A moulded tube former of about 90 g is pushed by hand onto this piece, must stay there in any position of the tool, and must pull off again for another size. The former's socket is 9.8 mm square behind a 1 mm lead-in and 11.5 mm deep, narrowing by 0.5° a side; its back lies against a steel upright, which takes the bending thrust. In that upright a slot 9.6 mm high and 2.5 mm deep receives the piece, with an M4 screw coming through from the far side; 20,000 are needed a year, for use in rain and dust.

Only location and a light grip are asked, since the upright carries the thrust. Drawn C45 bar, 9.525 mm (3/8 inch) square, fits both slot and socket as it comes, so the peg is just sawn, pointed, grooved, tapped and zinc plated.

- **Length:** 13.5 mm. With 2.5 mm in the slot, 11 mm stands out, 0.5 mm short of the socket's floor, so the former seats on its back face.
- **Turning:** the slot holds two flats with 0.075 mm of play.
- **Grip:** a 2 mm wide groove, 7.5 mm in diameter at its floor, takes an O-ring of 1.5 mm cord. The socket's flats squeeze the cord by about a quarter, which holds the former by friction.
- **End:** the corners are turned to a 45° point, to find the socket easily.
- **Thread:** M4 right through, with 1.75 mm of wall left under the ring.

CAD program (FreeCAD, mm):

```python
"""Peg."""

import FreeCAD as App
import Part
from FreeCAD import Vector

M4 = 4
BAR = 9.525  # 3/8 inch square, which every former's socket takes
LEAD_IN = 1
PEG_L = 13.5
RING_D = 7.5
RING_AT = 8.5
RING_GROOVE = 2

lead_in = Part.makeCone(BAR / 2 - LEAD_IN + PEG_L, BAR / 2 - LEAD_IN, PEG_L)

ring_base = Vector(0, 0, RING_AT - RING_GROOVE / 2)
ring_groove = Part.makeCylinder(BAR, RING_GROOVE, ring_base).cut(
    Part.makeCylinder(RING_D / 2, RING_GROOVE, ring_base)
)

peg = Part.makeBox(BAR, BAR, PEG_L, Vector(-BAR / 2, -BAR / 2, 0))
peg = peg.common(lead_in)
peg = peg.cut(Part.makeCylinder(M4 / 2, PEG_L))
peg = peg.cut(ring_groove)

result = peg
Part.show(result)
```
